Output shaft for a stepper motor. z = 0 is the mounting face, z rearward.

- Coupling: 8 mm bore, shaft end at z = −20.6, flat 15.5 long, 7.5 over it.
- Ball bearings, 8 bore, inner rings 12.5 outside: z 3.6 to 10.6 and 65.2 to 72.2. A 2 mm spacer sits ahead of the rear one.
- Rotor: z 12.9 to 62.9, length ±0.3. Steel cores have a 10 mm bore with a tongue 3 wide, whose inner face is 4.25 from the axis. Axially magnetised rings between them have 10.2 bores, and their flux mustn't leak through the shaft.
- Rear limit: z = 75.8.

The air gap is only 0.06, so the rotor will be ground on this shaft. Loads: 2.35 N·m, 80 N sideways at z = −13, 20 N along. 50,000 a year.

Carbon steel would short the magnets, so the shaft is 303 stainless, which is non-magnetic and turns well.

- 11.5 mm bar stays at full size as a 2.3 long collar. Cores stop on one side of it, the front bearing on the other.
- Journals are 8 j5 for pressed inner rings. The output end is 7.99, so the front bearing slides over it.
- The cores' seat is 9.98: they slide on and are bonded. It is 0.3 longer than the rotor, so rotor length doesn't shift the bearings.
- The keyway is 3.02 wide with its floor 4.15 from the axis, just above the journals. It lies in line with the flat.
- Reliefs 0.7 wide let the grinding wheel run out. The front one, 7.7 across, is the weakest section: 34 MPa in bending, 26 in torsion.
- Centres at both ends carry the grinding of shaft and rotor.

The model, in build123d:

```python
"""Shaft."""

from build123d import *

BODY_L = 75.8
SHEET = 0.5
CORE_SHEETS = 23
CORE_L = CORE_SHEETS * SHEET
LEAD_IN = 0.3
SHAFT_D, SHAFT_OUT, TIP_CHAMFER = 8, 20.6, 0.4  # NEMA 23 length
JOURNAL_D, OUTPUT_D = SHAFT_D + 0.002, SHAFT_D - 0.01  # j5 in the 608s; h7 where the front bearing slides past and the coupling sits
FLAT_L = 15.5
FLAT_OVER = 7.5
CENTRE_D, CENTRE_PILOT, CENTRE_DEPTH = 3.35, 1.6, 3.4  # DIN 332 A 1.6
RELIEF_D, SEAT_RELIEF_D, RELIEF_W = 7.7, 9.7, 0.7  # run-outs for the grinding wheel
CORE_BORE, BOND_PLAY = 10, 0.02  # the cores slide onto a ground seat and are bonded there
COLLAR_D, COLLAR_L = 11.5, 2.3  # stops the cores on one side and the front bearing on the other
KEY_W = 3
KEY_AT = 4.25
KEYWAY_W, KEYWAY_AT = KEY_W + 0.02, KEY_AT - 0.1
CORES_OVER = 0.3  # the seat is so much longer than the rotor, and the shaft alone spaces the bearings
MAGNET_T = 2
ROTOR_L = 4 * CORE_L + 2 * MAGNET_T
ROTOR_AT = (BODY_L - ROTOR_L) / 2
CORE_SEAT_D = CORE_BORE - BOND_PLAY
COLLAR_AT, SPACER_AT = ROTOR_AT - COLLAR_L, ROTOR_AT + ROTOR_L + CORES_OVER
SHAFT_END = BODY_L - 1.4
ON_FLOOR = (Align.CENTER, Align.CENTER, Align.MIN)


def half_section(*points):
    """A profile of (radius, z) points, to revolve about z."""
    with BuildSketch(Plane.XZ) as section:
        Polygon(*points, align=None)
    return section.sketch


def shaft_profile():
    """(radius, z) along the outside, from the output end to the rear; the front journal begins at the mounting face, and the cores' seat has a lead-in at the rear."""
    out, r, collar, seat = OUTPUT_D / 2, JOURNAL_D / 2, COLLAR_D / 2, CORE_SEAT_D / 2
    return [(out - TIP_CHAMFER, -SHAFT_OUT), (out, TIP_CHAMFER - SHAFT_OUT), (out, 0), (r, LEAD_IN), (r, COLLAR_AT), (collar, COLLAR_AT), (collar, ROTOR_AT), (seat, ROTOR_AT),
            (seat, SPACER_AT - LEAD_IN), (seat - LEAD_IN / 2, SPACER_AT), (r, SPACER_AT), (r, SHAFT_END - TIP_CHAMFER), (r - TIP_CHAMFER, SHAFT_END)]


def ring(outside, bore, height, edge=0):
    with BuildPart() as part:
        Cylinder(outside / 2, height, align=ON_FLOOR)
        Hole(bore / 2)
        if edge:
            chamfer(part.edges().filter_by(GeomType.CIRCLE), edge)
    return part.part


with BuildPart() as shaft:
    revolve(half_section((0, -SHAFT_OUT), *shaft_profile(), (0, SHAFT_END)), Axis.Z)
    with Locations((0, 0, COLLAR_AT - RELIEF_W), (0, 0, SPACER_AT)):
        add(ring(COLLAR_D, RELIEF_D, RELIEF_W), mode=Mode.SUBTRACT)
    with Locations((0, 0, ROTOR_AT)):
        add(ring(COLLAR_D, SEAT_RELIEF_D, RELIEF_W), mode=Mode.SUBTRACT)
    # the keyway lies in line with the flat, and its mouth is flared
    with BuildSketch(Plane.XZ.offset(KEYWAY_AT)):
        with Locations((0, SPACER_AT)):
            Rectangle(KEYWAY_W, SPACER_AT - COLLAR_AT, align=(Align.CENTER, Align.MAX))
            RegularPolygon(KEYWAY_W / 2 + LEAD_IN, 4)
    extrude(amount=COLLAR_D / 2, mode=Mode.SUBTRACT)
    with Locations(Location((0, 0, -SHAFT_OUT), (180, 0, 0)), (0, 0, SHAFT_END)):
        CounterSinkHole(CENTRE_PILOT / 2, CENTRE_D / 2, CENTRE_DEPTH, counter_sink_angle=60)
    with Locations((0, SHAFT_D / 2 - FLAT_OVER, -SHAFT_OUT)):
        Box(SHAFT_D, 1, FLAT_L, align=(Align.CENTER, Align.MAX, Align.MIN), mode=Mode.SUBTRACT)

result = shaft.part
```
